In a toy car's gearbox this gear takes the drive from one shaft and hands it back to the same shaft, 12.5 mm away, slowed down on both meshes by 38 to 12. Teeth are of module 0.5, and the mating gears can be profile shifted to suit.

It idles on a brass sleeve 4.1 mm in diameter. Measured along the sleeve from its flange, the driving 12-tooth pinion spans −0.3 to 3.1 mm, the driven 38-tooth gear spans 3.2 to 5.7 mm, and the next part on the shaft begins at 6.2 mm. With the motor stalled it carries about 0.025 N m. Free speed is about 520 rpm. The box is dry and not greased. We build 100,000 cars a year with one in each.

The hard spot is the small gear, because a 4.1 mm sleeve runs straight under 12 teeth of module 0.5. With a 4.25 mm bore and standard teeth, only 0.25 mm would be left below the roots. I shift the profile outward by half a module, which doubles that wall to 0.5 mm.

At stall the small teeth carry 25 / 3 = 8.3 N. On the 2.5 mm face of the mating gear, with a form factor of 0.24, that is 8.3 / (2.5 × 0.5 × 0.24) = 28 MPa, which acetal stands. It also runs dry on brass.

The large gear has 38 teeth and a 2.5 mm face. The whole piece is 5.8 mm long, so it floats with 0.4 mm of end play. It is injection moulded, with the gate sunk in its back.

The model, in CadQuery:

```python
"""First compound gear. z = 0 is the large gear's back, 0.2 mm from the sleeve's flange when the end play is shared equally; z runs away from the flange.
The sizes that end in _Y count from the middle of the car, and the flange's face is at SLEEVE_Y."""

import math
import cadquery as cq

SIDES = (-1, 1)
DRAFT = 1
LEAD_IN = 0.3
MODULE, PRESSURE_ANGLE, BACKLASH, ROOT_FLARE = 0.5, 20, 0.1, 0.1
SHIFT, FULL_SHIFT = 0.4, 0.5  # small gears are shifted out and their mates in; more where the motor's shaft or the sleeve runs close under the teeth
TOOTH_FORM = {12: (0.9, 1.25), 38: (1.1, 1.15)}  # addendum and dedendum in modules, by the number of teeth
SMALL_TEETH = 12
LARGE_TEETH = 38
GEAR_FACE = 2.5
GEAR_GAP = 0.5
GATE_R, GATE_WELL_D, GATE_WELL = 5.2, 2, 0.4  # each wheel's gate is sunk in its back
FIRST_Y = 0.3
SECOND_Y = FIRST_Y + GEAR_FACE + GEAR_GAP
FINAL_Y = SECOND_Y + GEAR_FACE + GEAR_GAP
SLEEVE_PLAY = 0.2
FIRST_BORE = 4.25
SLEEVE_Y = FIRST_Y - SLEEVE_PLAY
SLEEVE_L = FINAL_Y - SLEEVE_Y


def polar(r, degrees):
    return (r * math.cos(math.radians(degrees)), r * math.sin(math.radians(degrees)))


def involute(angle):
    return math.tan(angle) - angle


def half_tooth(teeth, shift, r):
    """Half the angle that a tooth takes at the radius r."""
    alpha = math.radians(PRESSURE_ANGLE)
    base = MODULE * teeth / 2 * math.cos(alpha)
    thick = MODULE * (math.pi / 2 + 2 * shift * math.tan(alpha)) - BACKLASH / 2
    return thick / (MODULE * teeth) + involute(alpha) - involute(math.acos(min(base / r, 1)))


def teeth_from(teeth, start, end, shift):
    pitch_r, (addendum, dedendum) = MODULE * teeth / 2, TOOTH_FORM[teeth]
    root, base, tip = pitch_r + MODULE * (shift - dedendum), pitch_r * math.cos(math.radians(PRESSURE_ANGLE)), pitch_r + MODULE * (shift + addendum)
    flare = ROOT_FLARE / root
    flank = [(root - 0.01, half_tooth(teeth, shift, base) + flare), *((r, half_tooth(teeth, shift, r)) for r in (base, (base + tip) / 2, tip))]
    rise, fall = ([polar(r, side * math.degrees(angle)) for r, angle in flank] for side in SIDES)
    plane = cq.Workplane("XY", origin=(0, 0, start))
    tooth = (
        plane.moveTo(*rise[0])
        .lineTo(*rise[1])
        .threePointArc(rise[2], rise[3])
        .lineTo(*fall[3])
        .threePointArc(fall[2], fall[1])
        .lineTo(*fall[0])
        .close()
        .extrude(end - start)
        .val()
    )
    ring = cq.Workplane("XY").polarArray(0, 0, 360, teeth).eachpoint(lambda loc: tooth.moved(loc))
    return plane.circle(root).extrude(end - start).union(ring)


top = SLEEVE_L - 2 * SLEEVE_PLAY
bore = cq.Workplane("XY").circle(FIRST_BORE / 2).extrude(top)
gate_well = cq.Workplane("XY").center(GATE_R, 0).circle(GATE_WELL_D / 2).extrude(GATE_WELL, taper=DRAFT)

result = (
    teeth_from(LARGE_TEETH, 0, GEAR_FACE, -SHIFT)
    .union(teeth_from(SMALL_TEETH, GEAR_FACE, top, FULL_SHIFT))
    .cut(bore)
    .edges(cq.selectors.NearestToPointSelector((0, 0, 0)))
    .chamfer(LEAD_IN)
    .cut(gate_well)
)
```
